Front cross-member of an underwater vehicle. It takes knocks, carries a camera and two lamps, and ties the tool skid's front posts to the frame. Ten a year.

Datum: centreline, the frame's front edge, the tops of the posts. Millimetres as (sideways, ahead, up).

- Two frame plates, 15 thick, end at (±122.5, 0) with M8 threads at height 20.
- Side plates: inner faces at ±460; M6 screws at 74 ahead, 22 up, reaching 25 in.
- Posts, 55 across, M8 threads, at (±280, 34, 0). The arm can pull each down with 2.5 kN.
- Camera bar, 20 thick, stands at height 40, from 28 to 48 ahead, with M8 threads at ±215.
- Camera: 330 wide, from 48 to 155 ahead, its underside at height 14.
- Lamp feet stand at height 40 with M8 threads at (±370, 130).
- Nothing may project more than 200 ahead.

Post tops and camera bar lie 40 mm apart in height, so one 40 mm HDPE sheet fills the gap. HDPE shrugs off knocks and salt water, and a router cuts the outline without tooling.

The camera hangs below the sheet's top face, so the middle is cut back to 48 mm ahead. The recess is 352 mm wide and leaves 11 mm on each side of the camera. The outer ends reach 160 mm ahead, past the camera's face at 155 mm.

The post's 2.5 kN acts between frame and side plate. It bends the sheet with 2500 × 157 × 180 / 337 = 210 N m, or 7 MPa across the 120 mm depth less the hole. Under a 24 mm washer the plastic sees about 6 MPa.

Screws for the camera bar and lamps are countersunk from below. Those into the frame plates are countersunk in the recess and pass 48 mm of plastic.

The model, in FreeCAD:

```python
"""Bumper. x to port, y aft, z up; the frame's front edge lies on y = -320, the tops of the posts on z = 0."""

import math
import FreeCAD as App
import Part
from FreeCAD import Vector

X, Y, Z = Vector(1, 0, 0), Vector(0, 1, 0), Vector(0, 0, 1)
SIDES = (1, -1)  # port, starboard
PITCH = {3: 0.5, 4: 0.7, 5: 0.8, 6: 1, 8: 1.25, 10: 1.5, 12: 1.75, 20: 2.5}
CLEAR = {3: 3.4, 4: 4.5, 5: 5.5, 6: 6.6, 8: 9, 10: 11, 12: 13}
SINK = 2.24  # ISO 10642 head over thread diameter
INNER = 460
SIDE_T = 15
PLATE_T = 20
DECK_FRONT = -320
SHELF_TOP = 290
BUMPER_SCREW = (-394, 272)
BUMPER_Z, BUMPER_RECESS = 250, -368
BUMPER_HALF = [(INNER, DECK_FRONT), (INNER, -480, 8), (400, -480, 20), (318, -440, 20), (176, -440, 6), (176, BUMPER_RECESS, 8)]
SPINE_X = 115
SPINE_T = 15
SPINE_MID = SPINE_X + SPINE_T / 2
POST_X = 280
POST_Y = -354
PANEL = (370, -462)
BAR_SCREW_X = 215


def shape(corners):
    """A flat face through corners (u, v) or (u, v, radius)."""
    points, arcs, ends = [Vector(c[0], c[1], 0) for c in corners], [], []
    for k, p in enumerate(points):
        r = corners[k][2] if len(corners[k]) > 2 else 0
        a, b = (points[k - 1] - p).normalize(), (points[(k + 1) % len(points)] - p).normalize()
        half = a.getAngle(b) / 2
        ends.append((p + a * (r / math.tan(half)), p + b * (r / math.tan(half))))
        if r:
            middle = p + (a + b).normalize() * (r / math.sin(half) - r)
            arcs.append(Part.Arc(ends[k][0], middle, ends[k][1]).toShape())
        else:
            arcs.append(None)
    edges = []
    for k, arc in enumerate(arcs):
        edges.append(Part.LineSegment(ends[k - 1][1], ends[k][0]).toShape())
        if arc:
            edges.append(arc)
    return Part.Face(Part.Wire(edges))


def both_halves(half):
    return [*half, *[(-c[0], *c[1:]) for c in half[::-1]]]


def holes(points, out, d, depth, sink=0):
    """Holes from the face at points, against out."""
    tools = []
    for p in points:
        tool = Part.makeCylinder(d / 2, depth, Vector(*p), out * -1)
        if sink:
            tool = tool.fuse(Part.makeCone(sink / 2, d / 2, (sink - d) / 2, Vector(*p), out * -1))
        tools.append(tool)
    return tools


def sunk(points, out, m, depth):
    return holes(points, out, CLEAR[m], depth, SINK * m)


def tapped(points, out, m, reach):
    """Blind threads for screws that reach so far in."""
    return holes(points, out, m, math.ceil(reach + 3.5 * PITCH[m]))


SIDE_REACH = 40 - SIDE_T
BAR_Y = BUMPER_RECESS + PLATE_T / 2

t = SHELF_TOP - BUMPER_Z
bumper = shape(both_halves(BUMPER_HALF)).extrude(Z * t)
cuts = []
for s in SIDES:
    cuts += holes([(s * POST_X, POST_Y, t)], Z, CLEAR[8], t)
    cuts += sunk([(s * BAR_SCREW_X, BAR_Y, 0), (s * PANEL[0], PANEL[1] + 12, 0)], Z * -1, 8, t)
    cuts += sunk([(s * SPINE_MID, BUMPER_RECESS, t / 2)], Y * -1, 8, DECK_FRONT - BUMPER_RECESS)
    cuts += tapped([(s * INNER, BUMPER_SCREW[0], BUMPER_SCREW[1] - BUMPER_Z)], X * s, 6, SIDE_REACH)

result = bumper.cut(cuts).removeSplitter()
Part.show(result)
```
